This hollow shaft joins a frameless motor's rotor to the input of a strain wave gear, which also carries it in its own bearings. It turns at 3000 rpm with up to 2.3 N m. Yearly need: 200.

Measure from the gear's input face toward the rear:
- Gear input: 42 mm outside, six M3 threads 9 deep on a 35.5 mm circle.
- Rotor ring: bore 51, from 2 to 19 mm. It is bonded.
- Brake hub: flatted bore 29, with its flat 13.73 mm from the axis, from 30 to 46 mm; set screw at 34.5.
- Encoder ring: same bore, from 46 to 50.5 mm; set screw at 48.3.

A cable tube of 24 mm outside passes through the whole shaft and turns slowly; the two must not touch. Stay within 60 mm diameter at the gear end. Brake and encoder ring must come off for service.

The tube and the brake hub leave little between them: a 24 mm tube inside a 29 mm hub. I bore the shaft to 25 mm, for 0.5 mm of air all round, and turn the tail to 28.95. Its wall is about 2 mm, so I choose 7075-T6, which is strong and light at speed. All diameters are turned about one axis.

A rim 2 mm high fits over the gear's 42 mm input and centres the shaft. Six clearance holes run 19 mm through the thick part, and M3 x 25 screws reach 6 mm into the gear. Their heads clear the tail by 0.5 mm.

The rotor sits on 50.95 mm, with 0.05 for adhesive, against a shoulder of 55.4. At 2.3 N m the bond sees about 0.03 MPa.

A flat 0.8 mm deep runs along the last 20.5 mm of the tail. The set screws of hub and ring bear on it. The wall there is still 1.2 mm. But both bores have a flat too, only 0.03 mm above the shaft's, so on a plain flat a burr raised by a screw could jam them. The flat therefore has a spot 3 mm across and 0.2 mm deep under each set screw, at 34.5 and 48.3 mm. The burr stays down in the spot, and hub and ring slide off over it; that leaves 1 mm of wall.

CAD program (FreeCAD, mm):

```python
"""Waist rotor shaft. The gear's input face is at z = -33.5, and the rear lies toward -z."""

import math
import FreeCAD as App
import Part
from FreeCAD import Vector

CLEAR = {3: 3.4}
LEAD = 0.5
BOND = 0.05
in_d, in_z, in_pcd = 42, -33.5, 35.5
stack, windings, rotor_bore, rim = 13, 24, 51, 2.2
can_wall, tail, tail_bore = 6, 29, 25
BRAKE_L = 16
TAIL_FLAT = 0.8
TAIL_SPOT = (3, 0.2)  # in the flat, under each set screw: width and depth
HUB_SCREW_AT = 4.5  # place of the brake hub's set screw behind the motor housing
rotor_top = in_z - 2
rotor_end = rotor_top - stack - 4
stack_end = rotor_end + 2
winding_end = stack_end - (windings - stack) / 2
can_floor = winding_end - 1.5
can_end = can_floor - can_wall
brake_end = can_end - BRAKE_L
tail_end = brake_end - 4.5


def circle_of(pcd, n, start=0, at=(0, 0)):
    """n places, evenly spaced on a circle."""
    return [(at[0] + pcd / 2 * math.cos(a), at[1] + pcd / 2 * math.sin(a)) for a in (math.radians(start + 360 * k / n) for k in range(n))]


def chamfered(corners):
    """Corners (diameter, z) or (diameter, z, chamfer) of a half section, as points (radius, z)."""
    points, out = [(c[0] / 2, c[1]) for c in corners], []
    for k, (c, p) in enumerate(zip(corners, points)):
        if len(c) == 2:
            out.append(p)
            continue
        for q in (points[k - 1], points[(k + 1) % len(points)]):
            out.append(tuple(a + (b - a) * c[2] / math.dist(p, q) for a, b in zip(p, q)))
    return out


def turned(corners):
    """A half section revolved about z."""
    points = [Vector(r, 0, z) for r, z in chamfered(corners)]
    section = Part.Face(Part.makePolygon(points + points[:1]))
    return section.revolve(Vector(0, 0, 0), Vector(0, 0, 1), 360)


def rotor_shaft_section():
    shoulder, seat, tail_d = rotor_bore + 2 * rim, rotor_bore - BOND, tail - BOND
    return [(in_d, in_z + 2, 0.3), (shoulder, in_z + 2, 0.3), (shoulder, rotor_top), (seat, rotor_top), (seat, rotor_end, LEAD), (tail_d, rotor_end),
            (tail_d, tail_end, LEAD), (tail_bore, tail_end, 0.3), (tail_bore, in_z, 0.3), (in_d, in_z)]


def rotor_screws():
    return [Part.makeCylinder(CLEAR[3] / 2, in_z - rotor_end + 2, Vector(x, y, rotor_end - 1)) for x, y in circle_of(in_pcd, 6, 30)]


def tail_flat():
    return Part.makeBox(tail / 2 + TAIL_FLAT, 20, can_end - tail_end, Vector(tail / 2 - TAIL_FLAT, -10, tail_end))


def tail_screws():
    """Heights of the set screws in the brake's hub and in the encoder's ring."""
    return can_end - HUB_SCREW_AT, (brake_end + tail_end) / 2


def tail_spots():
    """They keep the set screws' burrs below the flat, so that hub and ring come off."""
    (width, depth), flat = TAIL_SPOT, tail / 2 - TAIL_FLAT
    return [Part.makeCylinder(width / 2, depth + 1, Vector(flat - depth, 0, z), Vector(1, 0, 0)) for z in tail_screws()]


shaft = turned(rotor_shaft_section())
shaft = shaft.cut(rotor_screws())
shaft = shaft.cut(tail_flat())
shaft = shaft.cut(tail_spots())

result = shaft
Part.show(result)
```
